Two flexible flaps, 200 a year, close the front of a sweeper's brush chamber on either side of a moving gate. They keep thrown grit in and give way to stones and kerb edges.

From the centreline and the road: the chamber's front wall ends 52 mm up. Its side walls are at 345 mm, and the gate's own flap reaches 135 mm. On each side the wall has two M6 threads, 64 mm up, at 177 and 300 mm from the centreline. A 3 mm steel strip clamps the flap from 53 to 75 mm up.

The machine travels at up to 8 km/h over paving joints, in wet grit, from frost to summer heat. The flap mustn't drag on flat ground, and it mustn't rub on the gate.

It has to bend thousands of times and resist scouring by grit, which suits natural rubber. I die-cut it from 4 mm sheet with a simple steel-rule tool.

It hangs from 75 mm, the top of the clamp, down to 4 mm above the road, so it is 71 mm high. That closes most of the gap without dragging on flat ground. Below the clamp 49 mm is free to fold back over a stone.

The length is 203 mm, from 137 to 340. That leaves 2 mm to the gate's flap and 5 mm to the side wall. The screw holes are 6.6 mm, 123 mm apart and centred on the length, so one piece serves both sides and can be turned face about when its edge has worn on one side.

The model, in CadQuery:

```python
"""Short flap, drawn flat: x runs along it from its own middle, which hangs 238.5 mm from the machine's centreline, and y is the height above the road."""

import cadquery as cq

SKIRT_LOW = 4
SKIRT_TOP = 75
SKIRT_T = 4
SKIRT_SCREW_Z = 64
FLAP_L = 680
GATE_W = 270
CLEAR = {3: 3.4, 4: 4.5, 5: 5.5, 6: 6.6, 8: 9, 10: 11, 12: 13, 14: 15, 16: 17}  # clearance holes

length = (FLAP_L - GATE_W) / 2 - 2
flap_screws = [(s * (length - 80) / 2, SKIRT_SCREW_Z) for s in (-1, 1)]

result = (
    cq.Workplane("XY")
    .center(0, (SKIRT_LOW + SKIRT_TOP) / 2)
    .rect(length, SKIRT_TOP - SKIRT_LOW)
    .extrude(SKIRT_T)
    .edges("|Z")
    .fillet(3)
    .cut(cq.Workplane("XY").pushPoints(flap_screws).circle(CLEAR[6] / 2).extrude(SKIRT_T))
)
```
